The mulcher's rear door hangs from a beam that crosses the inside of the hood. Each end of the beam, a 40 mm square tube, needs something to hold it to the hood's side, which is only 4 mm sheet and leans in by 24°.

Take the point where the beam's axis meets the piece as datum, and measure up the slope. Two M10 screws come in from outside, 37 and 92 mm above the datum, in line with the beam. They reach 12 mm beyond the sheet, and nobody can hold a nut behind them once the hood is closed.

The door and its two gas springs load each end with about 430 N, in changing directions, and the machine shakes. 80 a year.

Nobody can reach a nut, so the piece carries the threads itself. At 10 mm thick it gives the M10 screws one diameter of thread, and their ends come through by about 2 mm. The load is small; the thread and the thin sheet decide the size.

The plate is 160 × 50 mm with 8 mm corners. The 50 mm leave 5 mm on each side of the beam for the weld. Along the slope it runs from 48 mm below the datum to 112 mm above, so it spreads the beam's push over the sheet and still has 15 mm of steel beyond the upper screw's hole. The lower thread's edge clears the mitred tube by about 10 mm, enough for the weld.

It is cut from S355 plate by laser, and the two holes are then drilled and tapped in a jig. It is symmetrical about its length, so the same part fits both sides of the hood.

The model, in build123d:

```python
"""Beam plate. x = 0 is the line of the two screws, y runs up the slope, and the datum, where the beam's axis meets the plate, lies at y = 468."""

from build123d import *

def grid(us, vs):
    return [(u, v) for u in us for v in vs]


def window(u0, u1, v0, v1, r):
    return [(u0, v0, r), (u1, v0, r), (u1, v1, r), (u0, v1, r)]


def both(half):
    return (-half, half)


CUT = Mode.SUBTRACT
BEAM_PLATE = (-40, 10, 420, 580)
BEAM_PLATE_T = 10
BROW_BOLTS = grid([-15], (505, 560))


def contour(points):
    """A face through (u, v) corners; a third number rounds that corner."""
    with BuildSketch() as sketch:
        Polygon(*[p[:2] for p in points], align=None)
        for u, v, *radius in points:
            if radius and radius[0]:
                fillet(sketch.vertices().sort_by_distance((u, v, 0))[0], radius[0])
    return sketch.sketch


def plate(plane, t, outline, holes=(), windows=()):
    """A cut plate of thickness t about the plane, with (u, v, d) holes and windows."""
    with BuildPart() as part:
        with BuildSketch(plane):
            add(contour(outline) if isinstance(outline, (list, tuple)) else outline)
            for d in {hole[2] for hole in holes}:
                with Locations(*[hole[:2] for hole in holes if hole[2] == d]):
                    Circle(d / 2, mode=CUT)
            for opening in windows:
                add(contour(opening) if isinstance(opening, (list, tuple)) else opening, mode=CUT)
        extrude(amount=t / 2, both=True)
    return part.part


rear, front, low, high = BEAM_PLATE

result = plate(Plane.XY, BEAM_PLATE_T, window(*both((front - rear) / 2), low, high, 8), [(0, v, 10) for u, v in BROW_BOLTS])
```
